- A steep steel stair has a channel along each side, open outward: 240 mm deep, 80 mm across the flanges, 8 mm thick everywhere.
- Railing posts of 30 × 30 mm stand on the upper flange, 40 mm from the channel's back. This part goes inside the channel under each post and keeps the flange from bending.
- Inside the channel there are 224 mm between the flanges, and 72 mm from the web to the flange edges. Nothing may stick out past those edges.
- Load: people leaning on the handrail put up to 300 Nm sideways into the foot of a post.
- Made for 840 places a year, indoors, painted with the stair.

Without support, a strip of flange perhaps 100 mm wide would take the post's moment: 300,000 / (100 × 8² / 6) = 281 MPa. It would hold, but the handrail would feel springy.

A flat plate set square across the channel leads the moment into the web and the lower flange. It is 224 mm long, so it touches both flanges, and 70 mm wide, which leaves it 2 mm inside their edges. At 8 mm it matches the channel's wall for welding. Even a 70 mm deep section of the rib alone sees only 300,000 / (8 × 70² / 6) = 46 MPa.

The material is S355 flat bar of the finished width, sawn to length. A rolled channel of this size is rounded inside, with a radius of about 15 mm. With square corners the rib would stop that far from the web and stick out 13 mm past the flange edges. So both corners on the web side are cut off by 20 mm at 45°, which is a second operation. The 50 mm left at each flange see 300,000 / (8 × 50² / 6) = 90 MPa, which still holds.

The model, in build123d:

```python
"""Stringer rib."""

from build123d import *

STRINGER_W = 240
STRINGER_T = 8
STRINGER_RIB_W = 70


def holes(d, points):
    with Locations(*points):
        Circle(d / 2, mode=Mode.SUBTRACT)


w = STRINGER_W - 2 * STRINGER_T
h = STRINGER_RIB_W
t = STRINGER_T
d = 0
points = ()

with BuildPart() as plate:
    with BuildSketch() as plan:
        Rectangle(w, h)
        chamfer(plan.vertices().group_by(Axis.Y)[0], 20)  # the web side: clears the channel's rounded inside corners
        if points:
            holes(d, points)
    extrude(amount=t)

result = plate.part
```
